The moving body of a linear motor stage joins stator, guide and tooling. Datum: stator axis at the carriage's mid-length, seen from the front; sizes in mm.

- Two guide blocks: centres ±48 along, tops 31 below, 42 wide, M5 threads on a 32 square. Their screws must be reachable from above.
- Stator: 47.9 across, inserted from the rear. A ridge on top, 11.9 wide and reaching 27.5 up, starts 80.4 ahead and must locate it.
- Two upright clamp cylinders, 11.8 across: ±40.5 along, 27.5 left, on M5×40 screws, with 6.6 springs seated 10 below.
- Tooling: M6 with 9 centring sleeves; a 35 square on top, 32 up; two rows of four at 35 pitch on each side, 35 out.
- M6 stop pin: front face, 82.5 ahead, 27 right, 24 below. A fixed stop meets the rear face, 82.5 behind.
- 10 kg payload, 585 N thrust, chips, splashes; 150 a year.

Low moving mass and many accurate faces point to 6061-T6, milled from solid and anodised. The block is 165 × 70 × 64 mm.

The stator bore is 48 H7. Its front 20 mm is relieved to 48.2 mm, so the fit is held over 145 mm. A 16.5 mm groove above it takes the ridge and ends 2 mm behind the front face, which stops the stator lengthwise and keeps it roughly upright.

The guide blocks sit in a 1 mm deep channel in the underside. Their screws cannot pass the top, so they travel along the empty bore. Eight 6.2 mm holes above them admit only the key. The heads rest on 4.5 mm of metal and stay clear of the stator.

Each clamp cylinder has a 12 mm pocket that breaks into the bore, with a spring seat and an M5 thread beneath. Six counterbored M6 through holes complete the top.

CAD program (CadQuery, mm):

```python
"""Carriage."""

import cadquery as cq

PITCH = {2.5: 0.45, 3: 0.5, 5: 0.8, 6: 1.0, 10: 1.5}  # ISO metric coarse
CLEARANCE = {3: 3.4, 5: 5.5, 6: 6.6}
COUNTERBORE = {5: (10, 5.8), 6: (11, 6.8)}  # diameter, depth for ISO 4762 heads
EDGE = 0.5  # chamfer on outer edges, spigots and bores
MOUTH = 0.3  # chamfer on tapped and reamed holes
RUN_OUT = 3  # pitches of tap drill under a blind thread
KIT_GRID, KIT_THREAD, KIT_THREAD_DEPTH = 35, 6, 9  # the tooling's interface: M6 on a square grid
KIT_SEAT_D, KIT_SEAT_DEPTH = 9, 2  # H7 seats for 9 mm centring sleeves
AXIS_Z = 75  # the motor's axis over the stage's underside; the part itself is drawn about this axis
RAIL_SEAT_Z = 16
BLOCK_WIDTH = 42
BLOCK_TOP = 28
BLOCK_GRID = 32
BLOCK_SPACING = 96
CARRIAGE_LENGTH = 165
CARRIAGE_WIDTH = 70
CARRIAGE_HEIGHT = 64
BORE_D = 48  # H7, for the 48 mm stator
RELIEF_D, RELIEF_DEPTH = 48.2, 20  # the front of the bore, beyond the boring head's reach from the rear
BLOCK_SEAT_Z, BLOCK_SEAT_WIDTH = RAIL_SEAT_Z + BLOCK_TOP - AXIS_Z, BLOCK_WIDTH + 0.1
KEY_HOLE_D, HEAD_POCKET_D, HEAD_POCKET_Z, HEAD_POCKET_TOP = 6.2, 9, -26.5, -12  # the block screws' heads lie under the bore
BLOCK_HOLES = [(b * BLOCK_SPACING / 2 + i * BLOCK_GRID / 2, j * BLOCK_GRID / 2) for j in (-1, 1) for b in (-1, 1) for i in (-1, 1)]
THROUGH_PITCH, THROUGH_Y = 71, 28.5
THROUGH_HOLES = [(i * THROUGH_PITCH, j * THROUGH_Y) for j in (-1, 1) for i in (-1, 0, 1)]
THROUGH_RECESS_DEPTH = 12
KIT_SQUARE = [(i * KIT_GRID / 2, j * KIT_GRID / 2) for i, j in ((-1, -1), (1, -1), (1, 1), (-1, 1))]
KIT_ROWS = [(i * KIT_GRID / 2, j * KIT_GRID / 2) for j in (-1, 1) for i in (-3, -1, 1, 3)]
CLAMP_X, CLAMP_Y = 40.5, 27.5
CLAMP_PLACES = [(-CLAMP_X, CLAMP_Y), (CLAMP_X, CLAMP_Y)]
CLAMP_BORE_D, CLAMP_FLOOR_Z = 12, -7
CLAMP_SCREW = 5
LIFT_SEAT_D, LIFT_SEAT_Z = 7, -10
GROOVE_D, GROOVE_Z = 16.5, 21  # takes the lead duct, and so clocks and stops the stator
PIN_Y, PIN_Z = -27, -24
PIN_D = 6
PIN_HOLE_DEPTH = CARRIAGE_LENGTH / 2 - THROUGH_PITCH  # opens into the corner hole; the pin ends short of it
STATOR_OUT = 18
DUCT_Z = 20
GROOVE_DEPTH = STATOR_OUT + CARRIAGE_LENGTH - DUCT_Z


def plain_hole(body, face, points, d, depth=None):
    return body.copyWorkplane(face).pushPoints(points).hole(d, depth)


def chamfered_hole(body, face, points, d, depth=None, lead=MOUTH):
    return body.copyWorkplane(face).pushPoints(points).cskHole(d, d + 2 * lead, 90, depth)


def tapped_hole(body, face, points, d, depth):
    body = chamfered_hole(body, face, points, d, depth)
    return plain_hole(body, face, points, d - PITCH[d], depth + RUN_OUT * PITCH[d])


def kit_hole(body, face, points, depth=KIT_THREAD_DEPTH):
    """An M6 thread under a seat for a centring sleeve."""
    body = chamfered_hole(body, face, points, KIT_SEAT_D, KIT_SEAT_DEPTH)
    return tapped_hole(body, face, points, KIT_THREAD, depth)


end, side, top = CARRIAGE_LENGTH / 2, CARRIAGE_WIDTH / 2, CARRIAGE_HEIGHT / 2
rear_face = cq.Workplane("YZ", origin=(end, 0, 0))
front_face = cq.Workplane("ZY", origin=(-end, 0, 0))
top_face = cq.Workplane("XY", origin=(0, 0, top))
pocket_top = cq.Workplane("XY", origin=(0, 0, HEAD_POCKET_TOP))
clamp_floor = cq.Workplane("XY", origin=(0, 0, CLAMP_FLOOR_Z))

carriage = (
    cq.Workplane("XY")
    .box(CARRIAGE_LENGTH, CARRIAGE_WIDTH, CARRIAGE_HEIGHT)
    .edges("|Z")
    .chamfer(EDGE)
    .faces("<Z or >Z")
    .edges()
    .chamfer(EDGE)
)
carriage = carriage.cut(
    cq.Workplane("XY", origin=(0, 0, BLOCK_SEAT_Z)).rect(CARRIAGE_LENGTH, BLOCK_SEAT_WIDTH).extrude(-top)
)

carriage = chamfered_hole(carriage, rear_face, [(0, 0)], BORE_D, CARRIAGE_LENGTH, EDGE)
carriage = chamfered_hole(carriage, front_face, [(0, 0)], RELIEF_D, RELIEF_DEPTH, EDGE)
carriage = plain_hole(carriage, rear_face, [(0, GROOVE_Z)], GROOVE_D, GROOVE_DEPTH)

carriage = plain_hole(carriage, top_face, BLOCK_HOLES, KEY_HOLE_D)
carriage = plain_hole(carriage, pocket_top, BLOCK_HOLES, HEAD_POCKET_D, HEAD_POCKET_TOP - HEAD_POCKET_Z)
carriage = (
    carriage.copyWorkplane(top_face)
    .pushPoints(THROUGH_HOLES)
    .cboreHole(CLEARANCE[6], COUNTERBORE[6][0], THROUGH_RECESS_DEPTH)
)

carriage = chamfered_hole(carriage, top_face, CLAMP_PLACES, CLAMP_BORE_D, top - CLAMP_FLOOR_Z)
carriage = chamfered_hole(carriage, clamp_floor, CLAMP_PLACES, LIFT_SEAT_D, CLAMP_FLOOR_Z - LIFT_SEAT_Z)
carriage = plain_hole(carriage, clamp_floor, CLAMP_PLACES, CLAMP_SCREW)

carriage = kit_hole(carriage, top_face, KIT_SQUARE)
for way in (-1, 1):
    side_face = cq.Workplane(cq.Plane(origin=(0, way * side, 0), xDir=(1, 0, 0), normal=(0, way, 0)))
    carriage = kit_hole(carriage, side_face, KIT_ROWS)

carriage = tapped_hole(carriage, front_face, [(PIN_Z, PIN_Y)], PIN_D, PIN_HOLE_DEPTH)

result = carriage
```
